We need the spine that joins the robot's wheeled base to its torso; 100 a year. Heights count from its lower end.

- Both ends meet 6 mm steel plates, 104 mm square, each with a central 40 mm cable hole. The plates' facing sides are 636 mm apart.
- Front and back each carry an equipment plate with 3.4 mm holes at 16 mm either side of the middle, 209 and 369 mm up.
- Cables enter from left and right at 191 and 401 mm, through grommets for 30 mm holes, and leave at the top.
- Two couplings, each 18 mm wide, stick to the right side, 12 mm either side of the middle, 251 mm up.
- The base shell is lowered over everything through a 190 mm ring. The boxes are 100 mm wide and stand up to 43 mm off the spine.

Worst load: a visitor pushes with 95 N, from any side, 1,006 mm up. Indoors.

The spine has to carry a push, house the loom and offer flat faces on all four sides. A square steel tube does all three; a round one would need brackets for the plates and couplings.

I take 60 x 60 x 3 mm, sawn to 636 mm. Its flats are 48 mm wide, and the two couplings need 42. With the boxes on, the farthest corner lies √(73² + 50²) = 88.5 mm from the axis, so the 95 mm radius of the ring passes.

The weakest section is at the lower pair of 30 mm cable holes. A sideways push gives 95 x 815 = 77,000 N mm there, on about 6,800 mm³: 11 MPa, against a yield of 235.

The equipment screws get M3 threads straight in the wall, six turns each, so nobody has to hold a nut inside the tube. Mild steel welds to the end plates, and the assembly is powder-coated afterwards with the threads masked.

CAD program (OpenSCAD, mm):

```openscad
// Column.

$fn = 96;

WAIST_Z = 851;
PLATE = 4;
DECK_Z = 199;
DECK_TOP = DECK_Z + PLATE;
COLUMN = 60;
COLUMN_WALL = 3;
FLANGE_T = 6;
COLUMN_Z = DECK_TOP + FLANGE_T;
COLUMN_TOP = WAIST_Z - FLANGE_T;
// heights from the floor; the screws are all above the 190 mm ring
COLUMN_WAYS = [400, 610];
COLUMN_WAY_D = 30;
COLUMN_SCREWS = [for (x = [-16, 16], z = [418, 578]) [x, z]];
eps = 0.01;

module rounded_square(size, r) {
    offset(r = r) square(size - 2 * r, center = true);
}

// A hole along z through both walls of the column.
module hole(d) {
    cylinder(d = d, h = COLUMN + 2 * eps, center = true);
}

difference() {
    linear_extrude(COLUMN_TOP - COLUMN_Z)
        difference() {
            rounded_square(COLUMN, 2 * COLUMN_WALL);
            rounded_square(COLUMN - 2 * COLUMN_WALL, COLUMN_WALL);
        }

    for (z = COLUMN_WAYS)
        translate([0, 0, z - COLUMN_Z])
            rotate([0, 90, 0])
                hole(COLUMN_WAY_D);

    for (p = COLUMN_SCREWS)
        translate([p[0], 0, p[1] - COLUMN_Z])
            rotate([90, 0, 0])
                hole(3);
}
```
